Dust and fingers must be kept from the circuit boards on a wall printer's lifting carriage. With x towards the wall and y up from the carriage's datum, boards and leads reach 91 mm out from the carriage plate and give off about 20 W; a tray's lips at y = -73.5 and 80.5 offer M3 threads at x = -140 and 5, 80 mm out. An ink tank box fills x = -176.5 to -35 from 45.5 mm out to 41.5 mm behind, up to y = 210, with an M3 thread in its room side at y = 73, 33 mm out. The wall side stays open for a moving arm, and a rubber stop, 25 mm across, passes below from x = 115 on, up to 8.5 mm out. An alarm box on top, centred at x = 22 and 26 mm out, needs its leads from below. Quantity: 200 a year.

One folded sheet of 1.5 mm DC01 covers the boards, the tray and the front of the tanks. Its face is 308 x 157 mm and lies 96 mm out, so 3.5 mm remain inside beyond the leads.

Top and bottom sides lie on the tray's lips and take two M3 screws each. A fifth goes into the tank box. The room side runs on up to 210 mm and hides the tanks, while the top is cut back round their box. The wall side has only a 14 mm lip, which stiffens the edge and leaves the opening free.

Fourteen upright slots, 4 x 124 mm, give about 6,900 mm² for cooling. Dust can still enter there and at the wall side, so this is a shield and not a seal. The bottom is notched for the rubber stop, and the top has an 8 mm hole and a slot for the alarm's leads. The face has no other openings, as nothing has to pass through it. At 4 mm wide the cooling slots keep fingers out; a slot of 14 mm would let a finger through, and a round hole of 11 mm a fingertip, with leads 3.5 mm behind the sheet. Fingers can still reach in at the wall side, which has to stay open. That falls short of the brief, and this cover can't mend it: the lead engineer must choose whether to accept it or to ask for a guard round the arm and its leads.

The model, in CadQuery:

```python
"""Carriage cover. z = 0 is the carriage plate's outer face, and what lies out from it has a negative z."""

import math
import cadquery as cq

X, Y, Z = cq.Vector(1, 0, 0), cq.Vector(0, 1, 0), cq.Vector(0, 0, 1)  # toward the wall, up, inward
CLEARANCE = {3: 3.4, 4: 4.5, 5: 5.5, 6: 6.6, 8: 9}  # ISO 273 medium


def pair(spacing, middle=0):
    return middle - spacing / 2, middle + spacing / 2


SHEET, CORNER_GAP = 1.5, 0.2  # all folded pieces
PLATE = 8
EDGE = 0.3
SPACER_L = 32
COVER_X, COVER_Y, COVER_Z, COVER_BEND, COVER_LIP = (-178, 130), (-75, 82), -96, 3, 14
COVER_NOTCH = (110, -14)  # the lower buffer passes it
VENT, VENT_Y, VENT_PITCH, VENT_COUNT, VENT_GROUPS = (4, 124), 3, 12, 7, (-104, 78)  # too narrow for a finger
COVER_FIXINGS, COVER_FIXING_Z = (-140, 5), -80
FRONT_FIXING = (73, -33)
ALARM_AT = (22, COVER_Y[1], -26)
ALARM_WAY, LEVEL_SOCKET, LEVEL_SOCKET_X = 8, (8, 30), -5  # its supply and the six float switches plug in from below
BOX_X, BOX_TOP, BOX_Z = (COVER_X[0] + SHEET, -35), 210, (-45.5, PLATE + SPACER_L + SHEET)


def block(xs, ys, zs):
    """A box between limits."""
    return cq.Workplane(origin=(xs[0], ys[0], zs[0])).box(xs[1] - xs[0], ys[1] - ys[0], zs[1] - zs[0], centered=False)


def flange(middle, inward, length, height, ear, r=SHEET):
    """A right-angle bend and its leg. middle is the middle of the outer corner; the sheet that it grows from lies toward inward.
    The leg is wider than the bend by its ears, which close the corners of a box."""
    outer = r + SHEET
    plane = cq.Plane(middle, inward, inward.cross(Z))
    outside, inside = (outer - radius * math.sqrt(0.5) for radius in (outer, r))
    bend = (
        cq.Workplane(plane)
        .moveTo(outer, 0)
        .threePointArc((outside, outside), (0, outer))
        .lineTo(SHEET, outer)
        .threePointArc((inside, inside), (outer, SHEET))
        .close()
        .extrude(length / 2, both=True)
    )
    leg = (
        cq.Workplane(plane)
        .moveTo(SHEET / 2, (outer + height) / 2)
        .rect(SHEET, height - outer)
        .extrude(length / 2 + ear, both=True)
    )
    return bend.union(leg)


def inset(limits, by):
    return limits[0] + by, limits[1] - by


outer = COVER_BEND + SHEET
xs, ys, face = inset(COVER_X, outer), inset(COVER_Y, outer), (COVER_Z, COVER_Z + SHEET)
inner_ear, outer_ear = COVER_BEND - CORNER_GAP, COVER_BEND

cover = block(xs, ys, face)
for x, inward, height in zip(COVER_X, (X, -X), (BOX_Z[1] - COVER_Z, COVER_LIP)):
    cover = cover.union(flange((x, sum(ys) / 2, COVER_Z), inward, ys[1] - ys[0], height, outer_ear, COVER_BEND))
for y, inward, height in zip(COVER_Y, (Y, -Y), (PLATE - COVER_Z, -0.5 - COVER_Z)):
    cover = cover.union(flange((sum(xs) / 2, y, COVER_Z), inward, xs[1] - xs[0], height, inner_ear, COVER_BEND))

# the room side runs on up in front of the tanks, and the top is cut back round their box
cover = cover.union(block((COVER_X[0], BOX_X[0]), (ys[1], BOX_TOP), BOX_Z))
cover = cover.cut(block((BOX_X[0], BOX_X[1] + 0.5), (COVER_Y[1] - SHEET, COVER_Y[1]), (BOX_Z[0] - 0.5, 0)))

vents = (
    cq.Workplane(origin=(0, 0, COVER_Z))
    .pushPoints([(x + VENT_PITCH * (k - (VENT_COUNT - 1) / 2), VENT_Y) for x in VENT_GROUPS for k in range(VENT_COUNT)])
    .slot2D(VENT[1], VENT[0], 90)
    .extrude(SHEET)
)
cover = (
    cover.cut(vents)
    .cut(block(pair(LEVEL_SOCKET[0], LEVEL_SOCKET_X), (COVER_Y[1] - SHEET, COVER_Y[1]), pair(LEVEL_SOCKET[1], ALARM_AT[2])))
    .cut(block((COVER_NOTCH[0], COVER_X[1]), (COVER_Y[0], COVER_Y[0] + SHEET), (COVER_NOTCH[1], PLATE)))
)

# the flanges' rims and the openings; no finger enters the corner reliefs
cover = (
    cover.edges()
    .filter(lambda edge: edge.Center().z > COVER_Z + outer + EDGE and edge.Length() > 2 * SHEET)
    .chamfer(EDGE)
)
cover = (
    cover.edges(cq.selectors.BoxSelector((xs[0] + 1, ys[0] + 1, face[0] - 1), (xs[1] - 1, ys[1] - 1, face[1] + 1)))
    .filter(lambda edge: edge.Length() > 2 * SHEET)
    .chamfer(EDGE)
)

side_screws = (
    cq.Workplane("XZ", origin=(0, COVER_Y[1], 0))
    .pushPoints([(x, COVER_FIXING_Z) for x in COVER_FIXINGS])
    .circle(CLEARANCE[3] / 2)
    .extrude(COVER_Y[1] - COVER_Y[0])
)
front_screw = cq.Workplane("YZ", origin=(COVER_X[0], *FRONT_FIXING)).circle(CLEARANCE[3] / 2).extrude(SHEET)
alarm_way = cq.Workplane("XZ", origin=ALARM_AT).circle(ALARM_WAY / 2).extrude(SHEET)
cover = cover.cut(side_screws).cut(front_screw).cut(alarm_way)

result = cover
```
